A robot's arm shaft needs a washer that does two jobs: press on a slipping gear, and end the arm's swing at both ends. There is one at each shoulder, 80 a year, and the two sides are mirror images.

Distances are from the shaft's axis, in mm. The shaft is 8 across with flats 7 apart; with the arm hanging, these face front and back. The gear's 13 diameter hub presses on one face, a 12 × 8.5 wave spring on the other with 40 N. There are 2 mm along the shaft for you.

The swing runs from 30° back to 90° forward. Fixed stops in front and behind, between 7.2 and 12 from the axis, lie parallel to radii 63° either side of straight down, and 2.5 beyond them. A servo collar begins 13.9 below the axis. A visitor forcing the arm brings 0.73 N m onto a stop.

A flat part with one outline and one keyed hole is quickest laser cut from 2 mm stainless sheet. Tumbling takes off the burrs that would score the gear.

The disc is 13 mm across, to match the gear's hub. Its 8.2 mm bore has flats 7.15 mm apart, so it slides on the shaft and lets the spring push, but cannot turn.

The stop is a dog 5 mm wide, since the frame's faces lie 2.5 mm off the radius. It reaches 12.5 mm, across the stops but 1.4 mm short of the servo collar. The middle of the swing is 30° forward, so the dog points 30° back from straight down when the arm hangs. Being flat, the same washer is turned over for the other shoulder.

The dog's straight side bears at about 8.4 mm radius: 0.73 N m gives 87 N there, and about 25 MPa at its root.

The model, in FreeCAD:

```python
"""Clutch washer. Keyed to the shaft. Its dog ends the swing, so that a forced arm can't wind up its wires. Run to both ends, the servo slips the clutch back to its zero. Drawn as it sits with the arm hanging: -X is down, +Y is back, and Z is the shaft's axis."""

import math
import FreeCAD as App
import Part
from FreeCAD import Vector

SHAFT_FLATS = 7
CLUTCH_D = 13
CLUTCH_BORE = 8.2
CLUTCH_T = 2
SWING_MID = 30
DOG_REACH = 10
DOG_W = 5
WASHER_FLATS = SHAFT_FLATS + 0.15

# Disc and dog in one outline, with the dog along -X until it is turned
r = CLUTCH_D / 2
w = DOG_W / 2
root = math.sqrt(r**2 - w**2)
z = -CLUTCH_T / 2
outline = Part.Wire([
    Part.Arc(Vector(-root, -w, z), Vector(r, 0, z), Vector(-root, w, z)).toShape(),
    Part.LineSegment(Vector(-root, w, z), Vector(-DOG_REACH, w, z)).toShape(),
    Part.Arc(Vector(-DOG_REACH, w, z), Vector(-DOG_REACH - w, 0, z), Vector(-DOG_REACH, -w, z)).toShape(),
    Part.LineSegment(Vector(-DOG_REACH, -w, z), Vector(-root, -w, z)).toShape(),
])
plate = Part.Face(outline).extrude(Vector(0, 0, CLUTCH_T))
plate.rotate(Vector(0, 0, 0), Vector(0, 0, 1), -SWING_MID)

# Bore with two flats
r = CLUTCH_BORE / 2
y = WASHER_FLATS / 2
x = math.sqrt(r**2 - y**2)
z = -CLUTCH_T
outline = Part.Wire([
    Part.Arc(Vector(x, -y, z), Vector(r, 0, z), Vector(x, y, z)).toShape(),
    Part.LineSegment(Vector(x, y, z), Vector(-x, y, z)).toShape(),
    Part.Arc(Vector(-x, y, z), Vector(-r, 0, z), Vector(-x, -y, z)).toShape(),
    Part.LineSegment(Vector(-x, -y, z), Vector(x, -y, z)).toShape(),
])
bore = Part.Face(outline).extrude(Vector(0, 0, 2 * CLUTCH_T))

result = plate.cut(bore)
Part.show(result)
```
